Background: a sampler pushes a syringe needle, 0.72 mm thick, through septa. This foot lands on the cap first and steadies the needle just above it.

What it must do:
- Sit on the end of a 3 mm steel rod, parallel to the needle and 20.2 mm from it, without turning. The rod starts 8 mm above the landing face, and a spring of 4.4 mm outside bears down on the foot round it, 13 mm above that face, with 2.3 to 6.1 N. A 1 mm cross hole for a pin runs through the rod 1.7 mm above its end, turned 38° clockwise, seen from above, from the line to the needle.
- Guide the needle, and catch its tip if that starts slightly off line.
- Land only on the cap below the needle. The next cap stands at least 14.4 mm away, partly under the way to the rod, and can be 0.5 mm higher.
- Stand on an inlet cap at 120 °C. The syringe's barrel then comes down to 4.5 mm above that cap.
- Pass a slot 9.4 mm wide, running from needle to rod.

Number: 1,000 a year.

Heat decides the material: acetal would be soft near 120 °C under load, so the foot is moulded in PPS-GF40.

Only a small pad round the needle touches the cap. From 2.5 mm beyond the needle the underside climbs to 8 mm at the rod, clear of a higher neighbour. The pad is 3.4 mm thick, which leaves 1.1 mm under the barrel. The foot is 6.2 mm wide and has 1.6 mm on each side in the slot.

The sloping arm is about 3 mm thick square to its length. Seen from its upper end, the cap's reaction to the spring, 6.1 N, acts 17 mm away: 104 N mm / (6.2 x 3² / 6) = 11 MPa, which is low for this material.

The needle's hole is 1 mm, with a funnel 2.4 mm wide at the top. The rod fits a 3.05 mm bore in a hub 5 mm high, whose top is the spring's seat. A 1 mm cross hole takes a pin through hub and rod, so the guide hole stays under the needle.

CAD program (FreeCAD, mm):

```python
"""Needle foot, drawn in its place in the sampler: the landing face lies at z = 83, the needle's axis at x = 25.5, y = 88.4; z points up."""

import math
import FreeCAD as App
import Part
from FreeCAD import Vector

DRAFT = 1
FINE_DRAFT = 0.6
POCKET_R = 92
NEEDLE_X = 25.5
NEEDLE = (NEEDLE_X, math.sqrt(POCKET_R**2 - NEEDLE_X**2))
SUPPORT = (38, 72.5)
SUPPORT_D = 3
SHOE_Z, SHOE_T, SHOE_HUB, SHOE_W = 83, 3.4, 5, 6.2
SHOE_LIFT, SHOE_PAD = 8, 2.5  # from its pad round the needle the foot rises to the rod, over the next vial's cap
SUPPORT_Z = SHOE_Z + SHOE_LIFT
SLIP = 0.05
PIN_D = 1
SUPPORT_PIN = (SUPPORT[0], SUPPORT_Z + SHOE_T / 2)
X, Y, Z = Vector(1, 0, 0), Vector(0, 1, 0), Vector(0, 0, 1)

# The foot is modelled with the needle at the origin and the rod along +x, then put in its place
SHOE_L = math.dist(NEEDLE, SUPPORT)
SHOE_KNEE = SHOE_L - SHOE_W / 2
SHOE_ANGLE = math.degrees(math.atan2(SUPPORT[1] - NEEDLE[1], SUPPORT[0] - NEEDLE[0]))


def side_prism(*corners):
    """A prism across the foot, seen from its side. Corners are (x, z), or (x, z, radius)."""
    points = [Vector(c[0], -SHOE_W, c[1]) for c in corners]
    prism = Part.Face(Part.makePolygon(points + points[:1])).extrude(Y * (2 * SHOE_W))
    for x, z, radius in [c for c in corners if len(c) == 3]:
        edges = [e for e in prism.Edges if e.CenterOfMass.distanceToPoint(Vector(x, 0, z)) < 0.001]
        prism = prism.makeFillet(radius, edges)
    return prism


def drafted_slot(height):
    """The foot's outline from the needle to the rod, narrowing upward."""
    r = SHOE_W / 2
    r_top = r - height * math.tan(math.radians(FINE_DRAFT))
    points = [Vector(0, -r, 0), Vector(0, r, 0), Vector(0, r_top, height), Vector(0, -r_top, height)]
    middle = Part.Face(Part.makePolygon(points + points[:1])).extrude(X * SHOE_L)
    half = Part.makeCone(r, r_top, height, Vector(0, 0, 0), Z, 180)
    needle_end = half.rotated(Vector(0, 0, 0), Z, 90)
    support_end = half.rotated(Vector(0, 0, 0), Z, -90).translated(X * SHOE_L)
    return middle.multiFuse([needle_end, support_end]).removeSplitter()


def shoe_relief():
    """Under the arm: only the pad round the needle lands on a cap."""
    end = SHOE_L + SHOE_W
    return side_prism((SHOE_PAD, 0), (end, 0), (end - 0.5, SHOE_LIFT), (SHOE_KNEE, SHOE_LIFT, 2))


def shoe_moulding():
    top = SHOE_LIFT + SHOE_T
    shoe = drafted_slot(top)
    shoe = shoe.cut(side_prism((-SHOE_W, SHOE_T), (SHOE_PAD, SHOE_T, 2), (SHOE_KNEE, top), (-SHOE_W, top)))
    shoe = shoe.cut(shoe_relief())
    hub_r = (SHOE_W - 0.5) / 2
    hub_h = SHOE_HUB - SHOE_T
    hub = Part.makeCone(hub_r, hub_r - hub_h * math.tan(math.radians(DRAFT)), hub_h, Vector(SHOE_L, 0, top))
    shoe = shoe.fuse(hub).removeSplitter()
    funnel = Part.makeCone(1.2 - 0.7, 1.2, 0.7, Vector(0, 0, SHOE_T - 0.7))  # funnel for the needle
    return shoe.cut(funnel)


shoe = shoe_moulding()
shoe = shoe.rotated(Vector(0, 0, 0), Z, SHOE_ANGLE).translated(Vector(*NEEDLE, SHOE_Z))

height = SHOE_LIFT + SHOE_HUB
shoe = shoe.cut(Part.makeCylinder(1 / 2, height, Vector(*NEEDLE, SHOE_Z)))
shoe = shoe.cut(Part.makeCylinder((SUPPORT_D + SLIP) / 2, height, Vector(*SUPPORT, SHOE_Z)))
pin_start = Vector(SUPPORT_PIN[0], SUPPORT[1] - SHOE_W, SUPPORT_PIN[1])
shoe = shoe.cut(Part.makeCylinder(PIN_D / 2, 2 * SHOE_W, pin_start, Y))

result = shoe.removeSplitter()
Part.show(result)
```
